A small drone's fin has a light foam core in a plywood frame, 6 mm thick, and needs a skin on either side that carries its bending. From the front fixing screw, with x aft and y up, the frame's corners, before its foot is trimmed to the wing, lie at (-225, -41), (304, 282), (477, 283), (474, -9) and (354, -41); the second, third and fourth are rounded to 90, 4 and 30 mm, and the frame's outer edges are rounded to 2 mm. The wing's curved top passes 11 mm below this screw, and 12 mm below a second one at (186, -10). The fin leans 10° toward the middle of the aircraft. Both screws are M5. An aluminium spar in the core ends 49 mm above the datum, and over it the skins work alone. A gust presses with 130 N at (247, 102). Rain and sun; 480 a year.

Above the spar's head the moment is 130 N × (102 - 49) mm = 6.9 N m. Two skins 6.3 mm apart share it as 1.1 kN of pull and push. If only 60 mm of width near the spar works, 0.3 mm of aluminium sees 61 MPa, so this thin sheet of 6061-T6 is enough.

The fin is flat, so the sheet needs no forming tool: it is laser-cut and bonded on.

Its outline stops 2 mm inside the frame's, where the rounded edge begins. The sheet then lies flat everywhere, and the 0.3 mm step is filled before painting. The root follows the wing's top with a 1 mm gap at the fin's middle plane; as the fin leans, that leaves about 0.4 mm under the inboard skin and 1.6 mm under the outboard one. Two 5.5 mm holes pass the screws. The blank has no features of its own on either side, so one cut shape serves both sides of both fins; only the outer side is painted.

CAD program (CadQuery, mm):

```python
"""Fin face. It ends where the frame's edge begins to round, and the step is filled before painting. The front screw lies at (1706, 37), not at the origin."""

import math
import cadquery as cq

HALF_SPAN = 1100
TRAIL_X = 2080
ROOT_Y = 364
WING_WALL = 1.5
LEAD_ROWS = [  # y, x of the leading edge
    (0, 880), (100, 930), (140, 970), (180, 1032), (233, 1112), (300, 1191), (375, 1264), (460, 1327), (700, 1498), (980, 1699),
    (1040, 1746), (1075, 1785), (HALF_SPAN, 1832)]
THICKNESS = 0.07
FIN_CANT = 10
FIN_EDGE = 2
FIN_FACE_T = 0.3
FIN_NOSE, FIN_SHOULDER, FIN_TIP, FIN_HEEL, FIN_FOOT = (1530, 26), (2010, 319), (2183, 320), (2180, 28), (2060, -4)
FIN_SCREWS, FIN_HOLE = [(1706, 37), (1892, 27)], 5.5


def curve(rows, at):
    """The values at one station, on curves that pass through the rows and never overshoot them."""
    k = min(max(sum(r[0] <= at for r in rows) - 1, 0), len(rows) - 2)
    step = rows[k + 1][0] - rows[k][0]
    t, out = (at - rows[k][0]) / step, []
    for i in range(1, len(rows[0])):
        before, rate, after = ((rows[j + 1][i] - rows[j][i]) / (rows[j + 1][0] - rows[j][0]) for j in (max(k - 1, 0), k, min(k + 1, len(rows) - 2)))
        p, q = (2 * rate * r / (rate + r) if rate * r > 0 else 0 for r in (before, after))
        out.append((1 + 2 * t) * (1 - t) ** 2 * rows[k][i] + t * t * (3 - 2 * t) * rows[k + 1][i] + t * (1 - t) * step * ((1 - t) * p - t * q))
    return out


def lead_x(y):
    return curve(LEAD_ROWS, abs(y))[0]


def naca(f):
    """Half thickness of the symmetric four-digit section, as a share of the chord."""
    return 5 * THICKNESS * (0.2969 * math.sqrt(max(f, 0)) - 0.126 * f - 0.3516 * f**2 + 0.2843 * f**3 - 0.1036 * f**4)


def wing_z(x, y):
    """Height of the wing's outer face."""
    aft, chord = max(x - lead_x(y), 0), TRAIL_X - lead_x(y)
    return chord * naca(aft / chord) + (WING_WALL - 0.3) * math.sqrt(1 - math.exp(-aft / 4))


def fin_blank():
    """The fin's outline before its root is cut to the wing."""
    rise = (FIN_SHOULDER[1] - FIN_NOSE[1]) / (FIN_SHOULDER[0] - FIN_NOSE[0])
    nose = (FIN_NOSE[0] - (FIN_NOSE[1] - FIN_FOOT[1]) / rise, FIN_FOOT[1])
    blank = (
        cq.Workplane("XY")
        .polyline([nose, FIN_FOOT, FIN_HEEL, FIN_TIP, FIN_SHOULDER])
        .close()
        .offset2D(-FIN_EDGE)
        .extrude(FIN_FACE_T)
    )
    for corner, radius in ((FIN_SHOULDER, 90), (FIN_HEEL, 30), (FIN_TIP, 4)):
        blank = blank.edges("|Z").edges(cq.selectors.NearestToPointSelector((*corner, FIN_FACE_T / 2))).fillet(radius - FIN_EDGE)
    return blank


def fin_root():
    """What the wing takes from the fin."""
    line = [(x, wing_z(x, ROOT_Y - 8) / math.cos(math.radians(FIN_CANT)) + 1) for x in range(FIN_NOSE[0] - 70, TRAIL_X + 40, 40)]
    return (
        cq.Workplane("XY")
        .spline(line, parameters=list(range(len(line))))
        .lineTo(line[-1][0], -30)
        .lineTo(line[0][0], -30)
        .close()
        .extrude(FIN_FACE_T)
    )


screw_holes = cq.Workplane("XY").pushPoints(FIN_SCREWS).circle(FIN_HOLE / 2).extrude(FIN_FACE_T)

result = fin_blank().cut(fin_root()).cut(screw_holes)
```
